This lower die of a crimping tool presses three contact sizes up into the nests of an upper die. Datum: jaw pivot; x along the nose, z from the middle plane; mm, jaws shut.

- Jaw plates: edges at y = −3.8 from x = −39.2 to −14, ending in a 2.8 radius corner; inner faces z = ±1.75, outer ±4.25.
- Ø3 pins through both plates at (−33.5, −8.3) and (−19.5, −8.3); M4 screw at (−26.5, −9.3).
- The upper die's lands meet this one at y = −2.6.

| Nest x | Wire width | Insulation width |
|---|---|---|
| −34.3 | 1.8 | 2.4 |
| −28 | 2.3 | 3.3 |
| −21.7 | 1.4 | 2.1 |

- Wire nests: z −2.3 to 1.2, crimp underside y = 0.4. Insulation nests: z 1.2 to 4.25, underside y = 0.25.
- The jaw has 0.1 side play.
- 4.7 kN at x = −28; 50,000 strokes.
- No grinding to fit.
- 6,000 a year.

Six prongs on one body keep the nest pitch out of the assembler's hands. I mould the piece in O1 tool steel by metal injection and harden it, with no grinding.

The crimp load passes through shoulders onto the plate edges, about 110 mm² in all, so 4.7 kN gives some 43 MPa. The pins only place the die. The front one runs in a 3.04 mm slot that is free upward, so the shoulders can seat. The rear hole is 3.5 mm, so the pin pitch can't bind.

The tongue is 3.5 mm thick and reaches 11.5 mm in, which leaves 6 mm beyond the screw's centre.

Each prong is about 0.14 mm narrower than its nest and has a hollow top to shape the crimp's underside. The insulation prongs start at z = 1.75, which is 0.55 mm from the wire nests, so the jaw's 0.1 mm of side play can't make them touch.

The part in CadQuery (millimetres):

```python
"""Anvil."""

from math import asin, atan2, cos, degrees, dist, radians, sin, sqrt
import cadquery as cq

T = 2.5
NOSE_Z = 1.75
NOSE_FACE = NOSE_Z + T
DIE_FRONT, DIE_REAR, DIE_MID = -39.2, -14, -26.5
LAND = -2.6
JAW_EDGE = -3.8
CORNER_R = 2.8
DIE_PIN_D, DIE_PIN_PITCH, DIE_PIN_IN, DIE_SCREW_IN = 3, 7, 4.5, 5.5
PIN_FIT = 0.04
PIN_SLOT = 0.4
DIE_FLOAT = 0.25
SCREW_D = 4
SCREW_HOLE = 4.5
TONGUE, TONGUE_R = DIE_SCREW_IN + 1.5 * SCREW_D, 10  # the tongue reaches 1.5 diameters past its screw, rounded to follow the nose
NEST_MID = -28
NEST_PITCH = 6.3
THROAT = 0.4
DIE_PLAY = 0.08
INSULATION = dict(nests=[2.4, 3.3, 2.1], floor=THROAT - 0.15, foot=4.2)
WIRE = dict(nests=[1.8, 2.3, 1.4], floor=THROAT, foot=3.5)
WIRE_FRONT = 1.2
WIRE_REAR = -2.3
BELL_LENGTH = 0.3
BARREL_GAP = 0.55


def polar(r, angle, centre=(0, 0)):
    return centre[0] + r * cos(radians(angle)), centre[1] + r * sin(radians(angle))


def heading(a, b):
    return degrees(atan2(b[1] - a[1], b[0] - a[0]))


ANVIL_PINS = [(DIE_MID + k * DIE_PIN_PITCH, JAW_EDGE - DIE_PIN_IN) for k in (-1, 1)]
ANVIL_SCREW = (DIE_MID, JAW_EDGE - DIE_SCREW_IN)
NEST_X = [NEST_MID + k * NEST_PITCH for k in (-1, 0, 1)]


def outline(circles, z):
    """A wire at height z that runs anticlockwise on tangents round circles (x, y, r); r < 0 is an inside corner."""
    runs = []
    for (*a, ra), (*b, rb) in zip(circles, circles[1:] + circles[:1]):
        out = heading(a, b) + degrees(asin((ra - rb) / dist(a, b))) - 90
        runs.append((polar(ra, out, a), polar(rb, out, b)))
    wire = cq.Workplane("XY", origin=(0, 0, z)).moveTo(*runs[0][0])
    for (_, b), (c, _) in zip(runs, runs[1:] + runs[:1]):
        wire = wire.lineTo(*b).tangentArcPoint(c, relative=False)
    return wire.close()


def prongs(barrel, z, length):
    """One for each nest, with a hollow top."""
    floor, foot = barrel["floor"], barrel["foot"] / 2
    sketch = cq.Workplane("XY", origin=(0, 0, z))
    for x, w in zip(NEST_X, barrel["nests"]):
        side, top, r = w / 2 - DIE_PLAY, floor + w / 11, 0.8 * w
        rim = sqrt(r**2 - (r - w / 11) ** 2)  # half the width of the hollow at the top
        sketch = (
            sketch.moveTo(x - foot, LAND)
            .lineTo(x + foot, LAND)
            .lineTo(x + side, floor - 0.3)
            .lineTo(x + side, top)
            .lineTo(x + rim, top)
            .threePointArc((x, floor), (x - rim, top))
            .lineTo(x - side, top)
            .lineTo(x - side, floor - 0.3)
            .close()
        )
    return sketch.extrude(length)


rear, low, step = DIE_REAR - 0.8, JAW_EDGE - TONGUE, WIRE_FRONT + BARREL_GAP
land = [(rear - 0.15, LAND - 0.15, 0.15), (DIE_FRONT + 0.3, LAND - 0.3, 0.3)]

# A tongue between the plates, and a head that bears on their edges.
head = outline(
    [(DIE_FRONT + 0.3, JAW_EDGE + 0.3, 0.3), (DIE_REAR - CORNER_R, JAW_EDGE + 0.6, 0.6), *land], -NOSE_FACE
).extrude(2 * NOSE_FACE)
tongue = outline(
    [(DIE_FRONT + TONGUE_R, low + TONGUE_R, TONGUE_R), (rear - 1.2, low + 2, 2), *land], -NOSE_Z
).extrude(2 * NOSE_Z)

# Its holes clear the pins; the one that places it has a slot, which leaves it free to seat.
tongue = (
    tongue.pushPoints([ANVIL_PINS[0]])
    .slot2D(PIN_SLOT + DIE_PIN_D + PIN_FIT, DIE_PIN_D + PIN_FIT, 90)
    .cutBlind(2 * NOSE_Z)
    .pushPoints([ANVIL_PINS[1]])
    .circle(DIE_PIN_D / 2 + DIE_FLOAT)
    .cutBlind(2 * NOSE_Z)
    .pushPoints([ANVIL_SCREW])
    .circle(SCREW_HOLE / 2)
    .cutBlind(2 * NOSE_Z)
)

result = (
    head.union(tongue)
    .union(prongs(INSULATION, step, NOSE_FACE - step))
    .union(prongs(WIRE, WIRE_REAR - BELL_LENGTH, step - WIRE_REAR + BELL_LENGTH))
)
```
